A drone of about 39 kg is carried by two grip tubes, each on two posts; this is the post for one hand, and the other hand is made separately. Set the datum on the deck, midway between two M6 bolts that stand 40 mm apart along a 30 mm wide beam. The tube is 26 mm in diameter and runs parallel to the beam, its axis 54 mm above the deck and 27 mm inboard. It ends in the post and is bonded there. Each post carries 100 N, and twice that in a jerk. The bolts also hold the landing gear, so their clamp of about 6 kN must not relax. They have 12 mm washers and are tightened from above. Gloves, sun and pesticide touch it. 800 of this hand are needed a year.

The offset tube and the two bolts give a cranked shape, which injection moulding in glass-filled nylon makes in one shot. The body is 24 mm long and sits between the bolts. Feet reach out fore and aft to them, and the washers clear the body, so a key comes straight down.

Nylon creeps under a steady clamp. The feet are therefore 4 mm thick with 9 mm holes for steel sleeves of the same height, and the steel carries the 6 kN.

The body is cored out from the tube's side to 3 mm walls, with 1° of draft. The tube enters a round socket 21 mm deep against a closed end. The socket tapers slightly and leaves 0.2 to 0.4 mm all round for glue. With the tube's axis at 54 mm, 41 mm remains under the grip for gloved fingers.

CAD program (CadQuery, mm):

```python
"""Handle post. The origin lies on the deck and on the bolts' line, at the body's face on the tube's side, 12 mm from the datum midway between the bolts; x points outboard, y up, and z along the beam, away from the tube."""

import cadquery as cq

SIDES = (1, -1)
BOLT_PITCH = 40
HANDLE_D = 26
HANDLE_IN = 27
HANDLE_UP = 54
POST_W, POST_T, POST_WALL, POST_FOOT = 25, 24, 3, 4
LIMITER_D = 9
DRAFT = 1

POST_HOLES = [(0, POST_T / 2 + s * BOLT_PITCH / 2) for s in SIDES]
side = 1

eye, half, boss = (-side * HANDLE_IN, HANDLE_UP), POST_W / 2, HANDLE_D / 2 + POST_WALL + 0.5


def leg(inset, foot):
    edge = [(half - inset, foot), (half - inset, HANDLE_UP - 8 - inset / 2), (-6 - inset / 2, HANDLE_UP + 12 - inset), (-HANDLE_IN, HANDLE_UP + 14 - inset),
            (-HANDLE_IN, HANDLE_UP - 14 + inset), (inset - half, HANDLE_UP - 22 + inset / 2), (inset - half, foot)]
    return [(side * x, y) for x, y in [*edge, edge[0]]]


body = (
    cq.Sketch()
    .polygon(leg(0, -2))
    .vertices(cq.selectors.BoxSelector((1 - HANDLE_IN, 10, -1), (HANDLE_IN - 1, 100, 1)))
    .fillet(6)
    .reset()
)
post = (
    cq.Workplane("XY")
    .placeSketch(body)
    .extrude(POST_T, taper=DRAFT)
    .union(cq.Workplane(obj=cq.Solid.makeCone(boss + 0.2, boss - 0.2, POST_T, cq.Vector(*eye, 0))))
    .cut(cq.Workplane("XY").box(200, 20, 200).translate((0, -10, 0)))
)

for root, z in ((POST_T, POST_T / 2 + BOLT_PITCH / 2 + 7), (0, POST_T / 2 - BOLT_PITCH / 2 - 7)):
    post = post.union(
        cq.Workplane("XY", origin=(0, 0, root))
        .rect(POST_W - 1, POST_FOOT, centered=(True, False))
        .workplane(offset=z - root)
        .rect(POST_W - 4, POST_FOOT - abs(z - root) * 0.01, centered=(True, False))
        .loft()
    )

pocket = (
    cq.Sketch()
    .polygon(leg(POST_WALL, POST_FOOT))
    .push([eye])
    .circle(boss - 0.5, mode="s")
    .reset()
    .clean()
    .vertices()
    .fillet(1.5)
    .reset()
)
post = (
    post
    .cut(cq.Workplane("XY").placeSketch(pocket).extrude(POST_T - POST_WALL, taper=DRAFT))
    .cut(cq.Workplane(obj=cq.Solid.makeCone(HANDLE_D / 2 + 0.4, HANDLE_D / 2 + 0.16, POST_T - POST_WALL, cq.Vector(*eye, 0))))
    .cut(cq.Workplane("XZ").pushPoints(POST_HOLES).circle(LIMITER_D / 2).extrude(-(POST_FOOT + 1)))
)

result = post
```
